We need the load-bearing wheel of a mower's drive, 40,000 a year. All distances run outward from the tyre's inner face, along the axle.

- Hub: a steel hexagon, 24 mm across flats with 1.5 mm corners, from 20 to 40.5. An M6 screw with an 18 mm washer clamps the wheel on it from outside.
- Tyre: TPU, moulded over the rim afterwards; 46 mm wide, tread at 107 mm radius, with lugs to 113.3 mm that stand on the ground.
- Outer cover: rests at 39, radius up to 93.8 mm. Three 4.2 mm screws reach it from inside, on 58 mm radius.
- Inner guard: a flat ring held by the same screws, its outer face at 28, radius up to 96.6 mm. From its inner edge, at 22.7 mm radius, a collar tapers to 19.5 mm radius inside at 2; the wheel's hub has to fit within it.
- A fixed bearing housing, 35 mm across, enters to 10.

The wheel may have to carry 144 N down, 86 N sideways at the ground and 8 N·m. A red ring should show between tyre and cover. It runs in wet grass and sun.

One moulding in red PA6-GF30 serves as structure and as the visible ring, so nothing needs paint. It must be a UV-stabilised grade, or the ring fades and chalks in the sun. The material also keeps its shape when the hot TPU is moulded over it.

A 3.5 mm web at 35.5 to 39 joins the hub to a rim of 101 mm radius, 3 mm thick at its edge. Twelve ribs, 2.2 mm thick, run from hub to rim behind the web and carry the sideways load; they stop just outside the guard. The hexagon sits in a sleeve with 3 mm walls, and a 3.5 mm end wall lies under the washer.

Twelve low keys on the rim take the tyre's torque: 8,000 / 101 = 79 N, or under 7 N each. Three bosses end at 28, where the guard rests, and let the cover's screws through. A lip 2.4 mm wide rises to 46.3 and shows as the red ring.

The part in FreeCAD (millimetres):

```python
"""Wheel body. Its lip shows between tyre and cover as the red ring."""

import math
import FreeCAD as App
import Part
from FreeCAD import Vector

DRAFT = 1
RIB_DRAFT = 0.6
PIN_DRAFT = 0.55
INSIDE = 0.5
CLEAR = 4.6
BOSS = 8.6
M6_CLEAR = 6.6
WHEEL_W = 46
RING_R, RING_W = 95.4, 2.4
RIM_R = 101
RIM_KEYS = 12
WEB_Z = 39
WHEEL_WALL = 3.5
WHEEL_RIBS = 12
SPOKES = 3
COVER_SCREW_R = 58
GUARD_Z = 26
GUARD_T = 2
HUB_AF = 24
HUB_CORNER = 1.5
HUB_Z = 20
HUB_L = 20.5


def slope(degrees):
    return math.tan(math.radians(degrees))


def oblong(length, width, radius, x=0, y=0):
    return [(x + i * length / 2, y + j * width / 2, radius) for i, j in ((1, 1), (-1, 1), (-1, -1), (1, -1))]


def regular(sides, radius, corner=0, turn=0):
    return [(*polar(radius, turn + 360 * i / sides), corner) for i in range(sides)]


def polar(radius, angle):
    return radius * math.cos(math.radians(angle)), radius * math.sin(math.radians(angle))


def outline(corners, z=0, grow=0, least=0.5):
    """A closed line through corners (x, y, radius), anticlockwise, set outward by grow."""
    points, ends = [Vector(x, y, z) for x, y, _ in corners], []
    for i, point in enumerate(points):
        a, b = (point - points[i - 1]).normalize(), (points[(i + 1) % len(points)] - point).normalize()
        turn = math.atan2(a.cross(b).z, a.dot(b))
        out = Vector(a.y + b.y, -a.x - b.x, 0).normalize()
        point = point + out * (grow / math.cos(turn / 2))
        radius = corners[i][2] and max(corners[i][2] + math.copysign(1, turn) * grow, min(least, corners[i][2]))
        run = radius * math.tan(abs(turn) / 2)
        ends.append((point - a * run, point - out * math.copysign(radius / math.cos(turn / 2) - radius, turn), point + b * run))
    edges = []
    for i, arc in enumerate(ends):
        if corners[i][2]:
            edges.append(Part.Arc(*arc).toShape())
        edges.append(Part.LineSegment(arc[2], ends[(i + 1) % len(ends)][0]).toShape())
    return Part.Wire(edges)


def stack(corners, *levels):
    """A solid through an outline at levels (z, grow)."""
    return Part.makeLoft([outline(corners, z, grow) for z, grow in levels], True, True)


def drafted(corners, root, tip, draft=DRAFT, grow=0):
    """A solid that has the outline at its tip and widens toward its root."""
    return stack(corners, (root, grow + abs(tip - root) * slope(draft)), (tip, grow))


def rib(a, b, root, tip, thickness):
    a, b = Vector(*a, 0), Vector(*b, 0)
    along = b - a
    solid = drafted(oblong(along.Length, thickness, 0), root, tip, RIB_DRAFT)
    angle = math.degrees(math.atan2(along.y, along.x))
    solid.Placement = App.Placement((a + b) * 0.5, App.Rotation(Vector(0, 0, 1), angle))
    return solid


def blended(*profile):
    """A solid of revolution about z through points (r, z), with the corners rounded that are given as (r, z, radius)."""
    face = Part.Face(outline([(*point, 0)[:3] for point in profile]))
    face.rotate(Vector(0, 0, 0), Vector(1, 0, 0), 90)
    return face.revolve(Vector(0, 0, 0), Vector(0, 0, 1), 360)


def post(d, root, tip, x=0, y=0, draft=DRAFT):
    """A round boss, or the room for a core pin: d across at its tip."""
    height = abs(tip - root)
    return Part.makeCone(d / 2 + height * slope(draft), d / 2, height, Vector(x, y, root), Vector(0, 0, math.copysign(1, tip - root)))


def bore(d, z0, z1, x=0, y=0):
    return Part.makeCylinder(d / 2, abs(z1 - z0), Vector(x, y, min(z0, z1)))


def pilot(d, mouth, end, x=0, y=0):
    """The room of a core pin for a screw: d across at the mouth, and a little narrower further in."""
    over = math.copysign(1, mouth - end)
    return post(d - 2 * abs(end - mouth) * slope(PIN_DRAFT), mouth + over, end, x, y, PIN_DRAFT)


def rim_r(z):
    return RIM_R - z * slope(DRAFT)


def cover_screws():
    return [polar(COVER_SCREW_R, 360 * i / SPOKES) for i in range(SPOKES)]


shoulder, web, hub_end, lip = WHEEL_W - 3.5, WEB_Z - WHEEL_WALL, HUB_Z + HUB_L, WHEEL_W + 0.3
socket = regular(6, HUB_AF / math.sqrt(3), HUB_CORNER)
body = blended((rim_r(3) - WHEEL_WALL + 0.5, 3), (rim_r(3), 3), (rim_r(shoulder), shoulder), (RING_R + RING_W / 2 + 0.1, shoulder), (RING_R + RING_W / 2, lip),
               (RING_R - RING_W / 2, lip), (RING_R - RING_W / 2 - 0.15, WEB_Z, INSIDE * RING_W), (0, WEB_Z), (0, web),
               (rim_r(web) - WHEEL_WALL + 0.2, web, INSIDE * WHEEL_WALL))
key = stack(oblong(3, 4, 0.5, RIM_R - 0.2), (3, 0.4), (shoulder - 3, -0.2))  # keys for the tyre
body = body.fuse([key.rotated(Vector(0, 0, 0), Vector(0, 0, 1), 360 * i / RIM_KEYS) for i in range(RIM_KEYS)]).removeSplitter()

body = body.fuse([drafted(socket, web + 1, HUB_Z, grow=3), post(HUB_AF + 10, web + 1, hub_end + WHEEL_WALL)]).removeSplitter()
# the edges where the hub meets the two sides of the web
hub_edges = [e for e in body.Edges
             if all(math.hypot(v.X, v.Y) < HUB_AF and min(abs(v.Z - web), abs(v.Z - WEB_Z)) < 0.01 for v in e.Vertexes)]
body = body.makeFillet(INSIDE * WHEEL_WALL, hub_edges)

ribs = [rib(polar(HUB_AF / 2 + 2, a), polar(RIM_R - 3, a), web + 1, GUARD_Z + GUARD_T + 0.5, 2.2) for a in range(15, 360, 360 // WHEEL_RIBS)]
body = body.fuse(ribs).removeSplitter()
for x, y in cover_screws():
    body = body.fuse(post(BOSS + 1, web + 1, GUARD_Z + GUARD_T, x, y))
    body = body.cut(pilot(CLEAR + 0.2, GUARD_Z + GUARD_T, WEB_Z + 1, x, y))
body = body.cut([drafted(socket, HUB_Z - 1, hub_end, 0.5, 0.02), bore(M6_CLEAR, hub_end - 1, WHEEL_W)])

result = body.removeSplitter()
Part.show(result)
```
